Link between a robot's elbow and its first wrist joint; the axes are parallel, 338.5 mm apart. Both joints lie on the same side. Depths count from their common seam plane into this part.

Elbow: it is pushed over a flange of 100 mm diameter, from depth 1 to 15, and rests on the flange's end face. Inside that face the flange goes on at 80 diameter to 22, and its screw heads and plug to 32. Sixteen M4 countersunk screws go in radially at depth 9.5. A 6 mm key pin stands out at depth 5.5, toward the wrist. A rubber band needs a 110 mm seat over the screws; the skins beside it are 114.

Wrist: a drive of 68 mm diameter slides in to a flange at depth 31, is held by six M3 on a 61 circle and a 3 mm dowel, goes on at 54 diameter and ends at 86.

Three leads and an air hose pass through, with loops about 25 across. The elbow gives 197 N m in each hard start, and its brake 300 in a stop. 300 a year, in coolant mist.

Cables with loops need a roomy closed tube that turns a corner at both ends. Sand-cast A356 round one core gives that shape at 300 a year without costly tooling.

Since both joints lie on one side, both mouths are milled and bored in one set-up, which fixes their distance and keeps the axes parallel. The elbow end is bored 100 H7 with a shoulder at 15 mm, and has 5 mm of wall under the band's seat. A slot lets the key pin in, so the link goes on one way only. The wrist end is bored 68 H7 and centres the drive itself; the ledge behind it is 9 mm thick for the M3 threads.

Between them the body is an oval, 56 mm wide and 60 deep, with 4 mm walls. Even with the brake's full 300 N m at mid-length, its modulus of about 8,400 mm³ gives 36 MPa; the 197 N m of a hard start give 23.

CAD program (build123d, mm):

```python
"""Forearm. The origin is on the elbow's axis, 74 below the seam plane; x runs to the wrist and z out of both mouths, so depth is 74 - z."""

import math
from bisect import bisect_left
from functools import cache
from itertools import accumulate
from types import SimpleNamespace as Sizes
from build123d import *

FOREARM = 338.5
J2_SEAM = 94
FOREARM_OFFSET = 20
GAP = 1
WALL, CAST_R = 4, 4
PIN_TIGHT = 0.02
LARGE = Sizes(
    name="Large", skin=114, wall=106, bore=106, mouth_play=0.5, spigot=100, rim=80, seat=110, z_band=15, radial=4, radial_n=16, radial_l=12, z_radial=9.5, key=6, z_key=5.5,
    screw=4, pcd=97, n=16, screw_l=45, z_head=-4.5, tie_l=35, race=76, roller=2, register=82, nose=70, ring_bore=28, out=6, out_pcd=42, out_n=12, out_l=16,
    pitch=64, boss=54, pilot=80, tube=21, tube_bore=18.9, shaft_bore=22, journal=25, collar=28, bearing=37, inner=28.8, lip=34, nest=43, width=7,
    nose_seal=(78, 4), shaft_seal=(32, 4), tube_seal=(29, 4), stator=85, air_gap=56, ledge=89, case_play=0.1, brake=62, brake_pcd=54, small=3, post_pcd=69, post_af=5.5,
    lead=3.5, encoder=36, board=76, bush=24, plug_w=16, plug_r=33, pin_y=5.6, pin_hole=2.2, amps=30, core=2.8, socket=24,
    z_socket=32, z_flange=22, z_nose=17, z_cup=12, z_boss=6, z_cross=-11, z_wave=(-12, -22), z_spline=-25, z_plate=-28, z_ledge=-41, z_room=-51,
    z_stator=(-31.5, -35.5, -60.5, -64.5), z_wall=-65.5, z_back=-73.5)
SMALL = Sizes(
    name="Small", skin=77, wall=73, bore=68, mouth_play=0, spigot=64, rim=54, seat=73, z_band=11, radial=3, radial_n=12, radial_l=10, z_radial=7, key=3, z_key=4,
    screw=3, pcd=61, n=6, screw_l=35, z_head=-3.5, tie_l=25, race=50, roller=1.5, register=55, nose=48, ring_bore=16, out=4, out_pcd=23, out_n=8, out_l=12,
    pitch=43, boss=33, pilot=48, tube=13, tube_bore=11.1, shaft_bore=14, journal=17, collar=19, bearing=26, inner=19.9, lip=23.5, nest=30, width=5,
    nose_seal=(53, 2.5), shaft_seal=(23, 3), tube_seal=(19, 3), stator=50, air_gap=30, ledge=55.5, case_play=1.5, brake=39, brake_pcd=33, small=2.5, post_pcd=44, post_af=4,
    lead=2.5, encoder=23, board=54, bush=15, plug_w=12, plug_r=22.5, pin_y=4.2, pin_hole=1.7, amps=20, core=2.2, socket=15,
    z_socket=20, z_flange=13, z_nose=9, z_cup=6, z_boss=1, z_cross=-9, z_wave=(-15, -21), z_spline=-24, z_plate=-27, z_ledge=-31, z_room=-40,
    z_stator=(-30.5, -33.5, -46.5, -49.5), z_wall=-50.5, z_back=-56.5)
PILOT_H = 1.5
SPRING_T = 1
SINK = 0.25
LIP_T = 1
BRAKE_T = 10
POST_H = 16
BOARD_T = 1.6
PLAY = 0.03
RING_HUB = 4.5
for s in (LARGE, SMALL):
    s.z_seal = s.z_spline + PILOT_H - s.shaft_seal[1]
    s.z_front, s.z_rear = s.z_seal - LIP_T - SPRING_T, s.z_back + s.width
    s.z_brake, s.z_board = s.z_back - BRAKE_T, s.z_back - POST_H
    s.z_parts, s.z_ring = s.z_board - BOARD_T, s.z_board - BOARD_T - 4.5
    s.z_spigot, s.z_end = s.z_nose - 0.5, s.z_ring - RING_HUB
    s.z_tube, s.z_roller = s.z_spigot - LIP_T, (s.z_cross + PILOT_H + 0.3 - s.nose_seal[1]) / 2
    s.end, s.mouth, s.case, s.rib_bore = s.journal - 0.5, s.bore + s.mouth_play, s.ledge - s.case_play, s.board + 3
    s.wire_pitch, s.wire_hole = s.lead + 0.3, s.lead / 2 - 0.05
    s.tie_at, s.head_r, s.lead_r = 180 / s.n, s.encoder / 2 - 1.5, min(s.stator, s.board) / 2 - 1.75 - (s.lead + 0.5) / 2
FORE_LEG = J2_SEAM - FOREARM_OFFSET
FOREARM_ROWS = [
    (57, FORE_LEG - GAP, -57, FORE_LEG - GAP, 57), (57, 54, -58, 22, 57.5), (58, 39, -58, -22, 58), (70, 31, -22, -48, 54),
    (86, 30, 26, -43, 33), (112, 30, 90, -30, 28), (170, 30, 170, -30, 28), (238, 30, 252, -30, 28), (274, 30, 310, -37, 29),
    (291, 31, 355, -41, 40), (298, 38, 379, -17, 41), (298, 50, 379, 18, 41), (300, FORE_LEG, 377, FORE_LEG, 38.5)]
CLEAR = {2.5: 2.9, 3: 3.4, 4: 4.5, 5: 5.5, 6: 6.6, 8: 9}
UP = (Align.CENTER, Align.CENTER, Align.MIN)


def broken(profile):
    """Radius and z of a profile of (diameter, z) or (diameter, z, chamfer)."""
    corners, points = [Vector(p[0] / 2, p[1]) for p in profile], []
    for k, (corner, p) in enumerate(zip(corners, profile)):
        sides = (corners[k - 1], corners[(k + 1) % len(corners)])
        points += [corner + (side - corner).normalized() * p[2] for side in sides] if len(p) > 2 else [corner]
    return [(round(p.X, 4), round(p.Y, 4)) for p in points]


def half_section(profile):
    with BuildSketch(Plane.XZ) as sketch:
        Polygon(*broken(profile), align=None)
    return sketch.sketch


def circle_of(pcd, count, z=0, phase=0):
    return [Rot(0, 0, phase + k * 360 / count) * Pos(pcd / 2, 0, z) for k in range(count)]


def ledge_pin_place(s, z):
    """The dowel that clocks a cartridge in its link."""
    return circle_of(s.pcd, 1, z, -s.tie_at)[0]


def key_slot(s):
    """The slot in a link's rim for the key pin that stands out of the flange."""
    with BuildPart() as slot:
        with Locations((s.spigot / 2 - 1, 0)):
            Box((s.skin - s.spigot) / 2 + 2, s.key + PLAY, s.z_key + s.key / 2 + 0.5, align=(Align.MIN, Align.CENTER, Align.MIN))
    return slot.part


def radial_places(s, d):
    """Where the radial screws of a joint look outward from the diameter d."""
    return [at * Rot(0, 90, 0) for at in circle_of(d, s.radial_n, s.z_radial, 180 / s.radial_n)]


def countersink_d(d):
    return 2.24 * d + 2 * SINK


@cache
def countersunk(d, mouth, depth):
    with BuildPart() as hole:
        revolve(half_section([(0, 1), (mouth + 2, 1), (d, (d - mouth) / 2), (d, -depth), (0, -depth)]), Axis.Z)
    return hole.part


def blend(rows, pitch=4, fine=200):
    """Rows at even steps on the smooth curve that the given rows control."""
    knots = [rows[0], *([(p + q) / 2 for p, q in zip(a, b)] for a, b in zip(rows[1:-2], rows[2:-1])), rows[-1]]
    spans = zip(knots, rows[1:-1], knots[1:])
    curve = [[(1 - t) ** 2 * p + 2 * t * (1 - t) * c + t * t * q for p, c, q in zip(*span)] for span in spans for t in (k / fine for k in range(fine))] + [rows[-1]]
    run = [0, *accumulate(math.dist(a, b) / math.sqrt(2) for a, b in zip(curve, curve[1:]))]
    count = round(run[-1] / pitch)
    return [curve[bisect_left(run, run[-1] * k / count)] for k in range(count)] + [rows[-1]]


def mirrored_loft(arcs):
    """A solid through half sections that end on the XZ plane, and through their mirror images."""
    side = Shell.make_loft([Wire([arc]) for arc in arcs]).face()
    ends = [Face(Wire([arc, arc.mirror(Plane.XZ)])) for arc in (arcs[0], arcs[-1])]
    return Solid(Shell([side, side.mirror(Plane.XZ), *ends]))


def flow(rows, wall=0):
    """A body that flows round corners in the XZ plane, lofted through oval sections; with a wall, the room inside it."""
    rows, arcs, step = blend(rows), [], math.pi / 10
    for k, row in enumerate(rows):
        a, b = rows[max(k - 1, 0)], rows[min(k + 1, len(rows) - 1)]
        near, far = (Vector(row[i], 0, row[i + 1]) + Vector(b[i + 1] - a[i + 1], 0, a[i] - b[i]).normalized() * wall * side for i, side in ((0, 1), (2, -1)))
        run = math.hypot(b[0] + b[2] - a[0] - a[2], b[1] + b[3] - a[1] - a[3]) / 2
        across = Vector(0, row[4] - wall * math.hypot(1, (b[4] - a[4]) / run), 0)
        points = [(near + far) / 2 + (near - far) / 2 * math.cos(j * step) + across * math.sin(j * step) for j in range(11)]
        arcs.append(Edge.make_spline(points, [across * step, across * -step], parameters=list(range(11)), scale=False))
    return mirrored_loft(arcs)


FOREARM_MOUTHS = [(SMALL, Pos(FOREARM, 0, FORE_LEG) * Rot(0, 0, 180))], [(LARGE, Pos(0, 0, FORE_LEG) * Rot(180, 0, 0))]


def room_end(s):
    """What lies above the room behind a mouth, with the fillet to the link's wall."""
    r = s.wall / 2 + 0.7
    with BuildPart() as end:
        with BuildSketch(Plane.XZ):
            Polygon((0, 0), (r - CAST_R, 0), (r - CAST_R, -CAST_R), (r + 1, -CAST_R), (r + 5, 0), (r + 8, 0), (r + 8, 60), (0, 60), align=None)
            with Locations((r - CAST_R, -CAST_R)):
                Circle(CAST_R, mode=Mode.SUBTRACT)
        revolve(axis=Axis.Z)
    return end.part


def flow_room(rows, mouths):
    """The room in a flowing link, which ends at the ledge of each mouth."""
    drives, plains = mouths
    with BuildPart() as room:
        add(flow(rows, WALL))
        for s, at in drives:
            add(at * Pos(0, 0, s.z_room) * room_end(s), mode=Mode.SUBTRACT)
        for s, at in plains:
            add(at * Pos(0, 0, s.z_band + WALL) * Rot(180, 0, 0) * room_end(s), mode=Mode.SUBTRACT)
    return room.part


def drive_mouth(s):
    """What is machined out of a link for a cartridge: the mouth, and a ledge with its threads and dowel hole. The bore that centres the cartridge is H7."""
    edge = (s.ledge, s.z_ledge, 0.5) if s is LARGE else (s.ledge, s.z_ledge)
    with BuildPart() as cut:
        revolve(half_section([(0, 1), (s.mouth + 3, 1), (s.mouth, -0.5), (s.mouth, s.z_ledge), edge, (s.ledge, s.z_room - 1), (0, s.z_room - 1)]), Axis.Z)
        with Locations(circle_of(s.pcd, s.n, s.z_room - 1)):
            Cylinder(s.screw / 2, s.z_ledge - s.z_room + 2, align=UP)
        with Locations(ledge_pin_place(s, s.z_room - 1)):
            Cylinder((s.screw - PIN_TIGHT) / 2, s.z_ledge - s.z_room + 2, align=UP)
    return cut.part


def plain_mouth(s):
    """What is machined off a link for an output flange: H7 bore, shoulder, band seat, key slot and countersunk holes."""
    with BuildPart() as cut:
        revolve(half_section([(0, 0), (s.spigot + 3, 0), (s.spigot, GAP + 0.5), (s.spigot, s.z_band), (s.spigot - 8, s.z_band), (s.spigot - 8, s.z_band + WALL + 1), (0, s.z_band + WALL + 1)]), Axis.Z)
        revolve(half_section([(s.seat, 0), (s.skin + 6, 0), (s.skin + 6, s.z_band), (s.seat, s.z_band)]), Axis.Z)
        with Locations(radial_places(s, s.seat)):
            add(countersunk(CLEAR[s.radial], countersink_d(s.radial), 7))
        add(key_slot(s))
    return cut.part


skin = flow(FOREARM_ROWS)
room = flow_room(FOREARM_ROWS, FOREARM_MOUTHS)
mouths = FOREARM_MOUTHS

with BuildPart() as link:
    add(skin)
    add(room, mode=Mode.SUBTRACT)
    for cut, places in zip((drive_mouth, plain_mouth), mouths):
        for s, at in places:
            add(at * cut(s), mode=Mode.SUBTRACT)

result = link.part
```
